The lower half of a controller box that sits on a motor; 1,500 a year. Datum: middle of its underside.

- Motor: M3 threads at (±9, -12); nine thin leads come up at (14, -8).
- Heat block, 10 x 7.4 and 5 high, stands on the motor at (0, -7.3); a soft pad on it, 1.2 thick, must reach the board.
- Board: 35.4 x 57.6, its corners cut back to x = ±14.3 and y = ±25.3 for the lid's posts and its edge notched for the leads, underside at z = 6, tapping screws 2.2 at (7, 25.5) and (0, -26.2). Two plugs at (±10.5, -19.5) are pushed in hard from above.
- Keys come through the -x wall at z = 6.3: 6.6 high, 7.6, 9.2 and 7.6 long, at y = 21, 10 and -1. A 2.45 mm light pipe is pressed in at y = -9.5, z = 7.3.
- Lid: 42 x 64, meets the base at z = 13.4, tapping screws 2.2 at (±17.9, ±28.9).

Mains-free, 24 V, but it must not feed a fire. Dust and knocks.

A tray with this many posts and holes is a moulding job. Flame-retardant PC-ABS meets the fire demand and stands knocks. Walls and floor are 2 mm, with 0.5° of draft.

Eight posts carry the board at 6 mm. Two take its screws, and four stand round the plugs, so a hard push goes into the floor and doesn't bend the board. All eight are cored, which keeps them from sinking the floor's outside. Four more posts in the corners take the lid's screws.

The heat block passes through an opening in the floor with about 0.2 mm round it, and four short ribs up to 5.6 mm keep it and its pad in place. Beside it are two 3.4 mm screw holes and a 7 mm hole for the leads.

The key windows and the 2.4 mm light-pipe hole are all in one wall, so a single slide in the mould forms them.

CAD program (CadQuery, mm):

```python
"""Controller base."""

import math

import cadquery as cq

BOX_W = 42
BOX_L = 64
BASE_H = 13.4
BOX_WALL, BOX_DRAFT = 2, 0.5
KEY_Z = 6.3
KEY_H = 7
KEYS = ((21, 8), (10, 9.6), (-1, 8))   # the keys' windows: middle along the box, and length
STATE_Y, STATE_Z, STATE_D = -9.5, 7.3, 2.4   # light pipe beside the keys
CORNER_X, CORNER_Y, CORNER = 17.9, 28.9, 2.3   # lid screws, and their posts' radius
BOARD_Z = 6
BOARD_SCREWS = ((7, 25.5), (0, -26.2))
BOARD_POSTS = ((-13, 4.5), (14, 8), *[(i * x, y) for i in (-1, 1) for x, y in ((12.4, -26.6), (15.6, -14.2))])   # the last four round the plugs
BASE_SCREWS = ((-9, -12), (9, -12))   # into the motor's cover
HEAT_W, HEAT_L, HEAT_Y = 10, 7.4, -7.3   # block that leads the drivers' heat into the motor's cover
LEAD_X, LEAD_Y, LEAD_D = 14, -8, 7   # way for the motor's leads


def box_room(post):
    """Inside of the box, without the posts in its corners."""
    return (
        cq.Sketch()
        .rect(BOX_W - 2 * BOX_WALL, BOX_L - 2 * BOX_WALL)
        .rarray(2 * CORNER_X, 2 * CORNER_Y, 2, 2)
        .circle(post, mode="s")
        .reset()
    )


def cones(points, r_bottom, r_top, bottom, top):
    """Upright cones at the points, between two heights."""
    cone = cq.Solid.makeCone(r_bottom, r_top, top - bottom, cq.Vector(0, 0, bottom))
    return cq.Workplane("XY").pushPoints(points).eachpoint(lambda loc: cone.moved(loc))


def key_windows(depth):
    """Ways through the base's wall for the keys and the lamp beside them."""
    wall = -BOX_W / 2 - 1
    windows = (
        cq.Workplane("YZ", origin=(wall, STATE_Y, STATE_Z))
        .circle(STATE_D / 2)
        .extrude(depth)
    )
    # three keys in a row, the outer two rounded
    for (y, length), end in zip(KEYS, (">Y", None, "<Y")):
        one = cq.Workplane("YZ", origin=(wall, y, KEY_Z)).rect(length, KEY_H).extrude(depth)
        if end:
            one = one.faces(end).edges("|X").fillet(KEY_H / 2 - 0.3)
        windows = windows.union(one)
    return windows


slope = math.tan(math.radians(BOX_DRAFT))
board_points = [*BOARD_SCREWS, *BOARD_POSTS]
corner_points = [(i * CORNER_X, j * CORNER_Y) for i in (-1, 1) for j in (-1, 1)]

base = (
    cq.Workplane("XY", origin=(0, 0, BASE_H))
    .placeSketch(cq.Sketch().rect(BOX_W, BOX_L).vertices().fillet(2.5).reset())
    .extrude(-BASE_H, taper=BOX_DRAFT)
)
room = (
    cq.Workplane("XY", origin=(0, 0, BASE_H))
    .placeSketch(box_room(CORNER))
    .extrude(-(BASE_H - BOX_WALL), taper=BOX_DRAFT)
)
base = base.cut(room)

post_h = BOARD_Z - BOX_WALL / 2
base = (
    base
    .union(cones(board_points, 2.2 + post_h * slope, 2.2, BOX_WALL / 2, BOARD_Z))
    .cut(cones(board_points, 0.85, 0.95, 0.7, BOARD_Z))
    .cut(cones(corner_points, 0.8, 0.98, BOX_WALL, BASE_H))
)

base = base.cut(
    cq.Workplane("XY").pushPoints(BASE_SCREWS).circle(1.7).extrude(BOX_WALL, both=True)
)
base = base.cut(
    cq.Workplane("XY").center(LEAD_X, LEAD_Y).circle(LEAD_D / 2).extrude(BOX_WALL, both=True)
)

# ribs round the heat block and its pad
rib_h = BOARD_Z - 0.4 - BOX_WALL / 2
for w, l in ((HEAT_W + 3, 5), (5, HEAT_L + 3)):
    base = base.union(
        cq.Workplane("XY", origin=(0, HEAT_Y, BOX_WALL / 2))
        .rect(w + 2 * rib_h * slope, l + 2 * rib_h * slope)
        .extrude(rib_h, taper=BOX_DRAFT)
    )
base = base.cut(
    cq.Workplane("XY", origin=(0, HEAT_Y, BOARD_Z - 0.4))
    .rect(HEAT_W + 0.4, HEAT_L + 0.4)
    .extrude(-BOARD_Z, taper=BOX_DRAFT)
)

result = base.cut(key_windows(2 * BOX_WALL))
```
